The end of a piezo bender has to push a film hinge sideways, and this plate joins the two; one is bonded to each face of the film, so we use twenty a year. Measured from the upright hinge axis, the film must be bare for 0.1 mm, and the bender's tip, 0.3 mm thick and 0.7 mm high, comes through square to the plate, centred 0.55 mm to the left at mid-height. The joint carries up to 0.086 N and moves 0.21 mm each way, and a fixed wall stands 1.39 mm to the left of the axis at rest. The hinge is 3.1 mm high.

With the wall 1.39 mm away and 0.21 mm of travel, the plate may reach 1.18 mm to the left. It stops at 1.0 mm, which keeps 0.18 mm clear at full stroke. Its other edge is 0.1 mm from the axis, so it is 0.9 mm wide and the bender sits in its middle, with 0.29 mm of material on each side.

The slot is 0.32 x 0.72 mm, or 0.02 mm over the tip each way: a glue line that also lines up the bender. The plate is as high as the hinge, 3.1 mm, so the push spreads over the whole film and doesn't start a buckle at one point.

Phenolic laminate of 0.1 mm is stiff enough for 0.086 N, and it insulates the live bender. It is laser cut as part of a sheet, pressed to the film on pins, and cut free afterwards.

The model, in build123d:

```python
"""Tip plate. The sketch's x runs to the right and takes the values named _y; its y runs up from mid-height. The hinge axis is at x = 1.5."""

from build123d import *

carbon_t = 0.1
glue_gap = 0.02                     # across a glued slot
bender_y = 0.95
bender_t = 0.3
bender_tip_h = 0.7
tip_flexure_y = 1.5
flexure_l = 0.2
hinge_h = 3.1
tip_plate_y = 0.5


def span(xs, ys, mode=Mode.ADD):
    """A rectangle between two x and two y."""
    with Locations((sum(xs) / 2, sum(ys) / 2)):
        Rectangle(abs(xs[1] - xs[0]), abs(ys[1] - ys[0]), mode=mode)


def about(size):
    return (-size / 2, size / 2)


def tip_slot():
    with Locations((bender_y, 0)):
        Rectangle(bender_t + glue_gap, bender_tip_h + glue_gap, mode=Mode.SUBTRACT)


with BuildPart() as p:
    with BuildSketch():
        span((tip_plate_y, tip_flexure_y - flexure_l / 2), about(hinge_h))
        tip_slot()
    extrude(amount=carbon_t)

result = p.part
```
